- Carries a four-pole 630 A circuit breaker, 9.4 kg, inside a generator's control cabinet.
- Datum: the middle of the breaker's flat back; x across, y toward the cabinet's rear, z up.
- Breaker: 236 mm wide, 270 mm high, with through holes for M6 screws at x = ±58, z = ±100. Nuts go on from behind.
- Cabinet: 2 mm steel side walls with inner faces at x = ±254; rear wall at y = 123.
- M8 nuts sit on both side walls at z = -103, y = -75 and 85. Keep 10 mm clear of them.
- Working the handle takes about 120 N up or down, some 165 mm in front of the breaker's back. Someone may also push inward with the same force.
- Indoors, but shaken by a diesel engine that runs at 1500 rpm.
- 200 a year.

The breaker's back stands 123 mm in front of the rear wall, and its sides are 136 mm from the side walls, so something must span the cabinet. A shallow tray does it in one piece: 3 mm DC01, laser cut, with both ends folded back 35 mm and welded to the side walls, and the top and bottom edges folded back 25 mm. The welded flanges end at y = 35, well short of the nuts at y = 85.

It is 250 mm high. That takes in the screws at z = ±100 with 25 mm to spare, and leaves the breaker's ends free for its terminals. From the screws' centres to the inside of the folds it is 22 mm, room for a socket on the nuts.

A 120 N push in the middle of the 508 mm span bends it with 15.2 N m. The folded section has a second moment of 23,400 mm⁴, and the rear edges of its folds lie 21.6 mm from the neutral axis. Even with hinged ends, 15,200 x 21.6 / 23,400 = 14 N/mm². The handle's pull gives 120 x 0.165 = 20 N m, which the screw rows, 200 mm apart, take as 100 N each.

The top and bottom folds are there for the engine's shaking. Between the breaker's screws and each side wall, 196 mm of sheet is free to bend. Left flat, with hinged ends, its stiffness would be 2 x 3 x 210,000 x 562.5 / 196³ = 94 N/mm, and the 9.4 kg breaker would swing at 16 Hz; with fixed ends it would be 32 Hz. The engine turns at 25 Hz, right between them. With the folds, even hinged ends give 2 x 3 x 210,000 x 23,400 / 196³ = 3,900 N/mm, or about 100 Hz. The folds stop 10 mm short of the ends, and the corners are notched 8 mm deep there, so that the bends don't run into each other.

Holes are 6.6 mm for M6. It is welded in first and powder coated with the cabinet.

CAD program (CadQuery, mm):

```python
"""Breaker bridge.

x runs from the cabinet's left edge, y inward from its doors, z up from the ground.
The brief's datum, the middle of the breaker's back, lies at (256, 125, 988).
"""

import cadquery as cq

SHEET = 2
CLEAR = {3: 3.4, 4: 4.5, 5: 5.5, 6: 6.6, 8: 9, 10: 11, 12: 13.5, 16: 17.5, 20: 22}
CABINET_W = 512
BREAKER_WINDOW_AT = (239, 988)
BREAKER_BACK = 125
BREAKER_SCREWS = (116, 200)
LEG_T = 3

BREAKER_AT, BRIDGE_H = (CABINET_W / 2, BREAKER_WINDOW_AT[1]), 250
BRIDGE_W, LEG_L = CABINET_W - 2 * SHEET, 35
EDGE_L = 25  # top and bottom folds, which keep the breaker from swinging with the engine
NOTCH_W, NOTCH_H = 10, 8  # at each corner, to part the bends


def channel_block(wide, deep, high, back, radius, along):
    """A block standing on the plane y = back, with its two edges on that plane that run along X or Z rounded."""
    return (
        cq.Workplane("XY", origin=(BREAKER_AT[0], back, BREAKER_AT[1]))
        .box(wide, deep, high, centered=(True, False, True))
        .edges(f"|{along} and <Y")
        .fillet(radius)
    )


# Web with the two ends that are welded to the side walls
end_h = BRIDGE_H - 2 * NOTCH_H
ends = channel_block(BRIDGE_W, LEG_L, end_h, BREAKER_BACK, 2 * LEG_T, "Z").cut(
    channel_block(BRIDGE_W - 2 * LEG_T, LEG_L - LEG_T, end_h, BREAKER_BACK + LEG_T, LEG_T, "Z")
)

# Web with the top and bottom folds
edge_w = BRIDGE_W - 2 * NOTCH_W
edges = channel_block(edge_w, EDGE_L, BRIDGE_H, BREAKER_BACK, 2 * LEG_T, "X").cut(
    channel_block(edge_w, EDGE_L - LEG_T, BRIDGE_H - 2 * LEG_T, BREAKER_BACK + LEG_T, LEG_T, "X")
)

bridge = ends.union(edges)

screw_holes = (
    cq.Workplane("XZ", origin=(BREAKER_AT[0], BREAKER_BACK, BREAKER_AT[1]))
    .rarray(*BREAKER_SCREWS, 2, 2)
    .circle(CLEAR[6] / 2)
    .extrude(-LEG_T)
)

result = bridge.cut(screw_holes)
```
